- A hand-turned cam moves this piece, and it pushes a ball valve open against 380 bar.
- Datum: the cam stem's axis. Distances count toward the ball.
- Cam: a round hardened pin, 5 mm across, square to the motion. Its face stands at 0.7 mm when shut and 2.1 mm when open. It touches up to 2.2 mm off the tappet's axis.
- Guide: a 7 mm bore, from 5 to 11.5 mm. A 3.2 mm hole leads on to the valve seat at 14 mm.
- Ball: 6 mm across. Seated, its nearest point is at 13.5 mm. It must seat freely when the cam is shut, and lift by about 1.2 mm when open.
- The returning oil flows through the same hole and bore.
- Load: 315 N from the ball, with side thrust from the sliding cam.
- Hydraulic oil up to 70 °C; 3,000 a year.

Length decides whether this valve shuts and how far it opens. At 12.7 mm, the tip stands 0.2 mm short of the seated ball. Of the cam's 1.4 mm, 1.2 mm is then left to lift it.

The body is 6.96 mm across and 8.8 mm long, and takes the cam's side thrust in its bore. Three flats let the oil past. They leave about 10 mm², more than the 6 mm² round the pin in the seat's hole, so they don't throttle the flow. They lie 2.5 mm from the axis, so the foot still reaches under the cam's contact at 2.2 mm, however the tappet turns.

The pin is 1.6 mm across. A 1.1 mm dimple in its end makes the ball bear on a rim, which keeps it central. The ball touches only the rim's inner edge, with 315 / (π × 1.1) = 91 N on each millimetre. At the hardness of the steel, about 7,000 N/mm², that edge beds in to a band some 0.013 mm wide. The section behind it carries 315 / 1.06 = 297 N/mm².

With this pressure and a sliding cam, I choose 100Cr6. It is turned, hardened through, and ground on its lands and foot.

The part in CadQuery (millimetres):

```python
"""Tappet. Slides in the block between cam and ball, and takes the cam's side thrust.

z counts from its foot toward the ball; with the valve shut, the foot stands 0.7 mm from the cam stem's axis.
"""

import cadquery as cq

GROOVE_R = 0.6
TAPPET_D = 7
TAPPET_L = 8.8
TAPPET_FLAT = 2.5
TAPPET_PIN = (1.6, 12.7)
TAPPET_DIMPLE = 1.1
TAPPET_R = TAPPET_D / 2 - 0.02
TAPPET_PROFILE = [
    (0, 0),
    (TAPPET_R - 0.2, 0),
    (TAPPET_R, 0.2),
    (TAPPET_R, TAPPET_L - 0.3),
    (TAPPET_R - 0.3, TAPPET_L),
    (TAPPET_PIN[0] / 2, TAPPET_L + 0.4),
    (TAPPET_PIN[0] / 2, TAPPET_PIN[1]),
    (TAPPET_DIMPLE / 2, TAPPET_PIN[1]),  # the ball bears on its rim
    (0, TAPPET_PIN[1] - 0.3 * TAPPET_DIMPLE),
]

tappet = (
    cq.Workplane("XZ")
    .polyline(TAPPET_PROFILE)
    .close()
    .revolve(360, (0, 0, 0), (0, 1, 0))
    .edges(cq.selectors.NearestToPointSelector((0, 0, TAPPET_L + 0.4)))
    .fillet(GROOVE_R)
)

flats = (
    cq.Workplane("XY")
    .polarArray(TAPPET_FLAT + TAPPET_D / 2, 0, 360, 3)
    .rect(TAPPET_D, TAPPET_D)
    .extrude(TAPPET_PIN[1])
)

result = tappet.cut(flats)
```
